- Carries one charging electrode at the front of a mobile robot and insulates it from an earthed metal bracket.
- Datum: the bracket's front face, on the electrode's axis. The bracket is 4 mm thick with an 18.3 mm hole.
- Electrode: a round head 34 across and 12 high, on a 10 mm stud that runs back through the bracket. Its contact face must stand 76 in front of the datum.
- Behind the bracket, an insulating washer 30 across and 4 thick keeps the stud's metal washer and nut off the metal. The nut clamps holder and bracket together through it.
- A sprung dock contact presses on the electrode with 50 N. 54 V, 10 A.
- A safety scanner looks out 43 above the axis, and its housing passes 39 to one side.
- Exposed to rain and splashes from the floor.
- Yearly need: 120.

This is a spacer, an insulator and a socket in one. Every feature is round about the same axis, so I turn it from black acetal bar, which takes up little water.

The body is 74 mm long and 48 across. Around the 11 mm bore that leaves 18.5 mm of solid plastic. A recess 34.2 wide and 10 deep takes the electrode's head, which then stands 2 mm proud, so the dock's contact touches metal first.

An 18 mm spigot at the back lines the bracket's hole and keeps the stud off its edge. It is 3.5 mm long in the 4 mm plate, so the clamping force lands on the shoulder and not on the spigot.

The front flares to 56 mm. From the electrode's rim to the bracket, a wet track is about 85 mm long. At a radius of 28 mm the lip stays 15 under the scanner's view and 11 from its housing.

CAD program (build123d, mm):

```python
"""Electrode holder."""

import math
from functools import cache
from build123d import *

LEAD_IN = 0.5  # chamfer on bores, spigots and shaft ends
PLAY = 0.1  # gap round the electrode's head, a side
CLEARANCE = {3: 3.4, 4: 4.5, 5: 5.5, 6: 6.6, 8: 9.0, 10: 11.0}
BRACKET_SHEET = 4
HOLDER_D, HOLDER_LIP, HOLDER_LENGTH, HOLDER_SPIGOT, ELECTRODE_D, ELECTRODE_H, ELECTRODE_STUD = 48, 56, 74, 18, 34, 10, 10


def outline(points, plane=Plane.XY):
    """A sketch through the points. A third number breaks that corner: above 0 a chamfer, below 0 a radius."""
    spots = [Vector(p[0], p[1]) for p in points]
    runs = []
    for k, point in enumerate(points):
        here, size = spots[k], point[2] if len(point) > 2 else 0
        back, on = (spots[k - 1] - here).normalized(), (spots[(k + 1) % len(spots)] - here).normalized()
        half = math.radians(back.get_angle(on)) / 2
        reach = size if size >= 0 else -size / math.tan(half)
        middle = here + (back + on).normalized() * (size - size / math.sin(half)) if size < 0 else None
        runs.append((here + back * reach, middle, here + on * reach))
    with BuildSketch(plane) as sketch:
        with BuildLine():
            for (start, middle, end), following in zip(runs, runs[1:] + runs[:1]):
                if middle is not None:
                    ThreePointArc(start, middle, end)
                elif start != end:
                    Line(start, end)
                if (end - following[0]).length > 1e-6:
                    Line(end, following[0])
        make_face()
    return sketch.sketch


def turned(points):
    """Revolves a half section of (radius, z) about the z axis."""
    revolve(outline(points, Plane.XZ), Axis.Z)


@cache
def make_electrode_holder():
    """Insulates a charging electrode; its spigot lines the bracket's hole."""
    bore, nest, back = CLEARANCE[ELECTRODE_STUD] / 2, HOLDER_LENGTH - ELECTRODE_H, LEAD_IN - BRACKET_SHEET
    with BuildPart() as holder:
        turned([(bore, back), (HOLDER_SPIGOT / 2, back, LEAD_IN), (HOLDER_SPIGOT / 2, 0), (HOLDER_D / 2, 0, 1), (HOLDER_D / 2, HOLDER_LENGTH - 22), (HOLDER_LIP / 2, HOLDER_LENGTH - 8),
                (HOLDER_LIP / 2, HOLDER_LENGTH, 1), (ELECTRODE_D / 2 + PLAY, HOLDER_LENGTH, LEAD_IN), (ELECTRODE_D / 2 + PLAY, nest), (bore, nest, LEAD_IN)])
    return holder.part


result = make_electrode_holder()
```
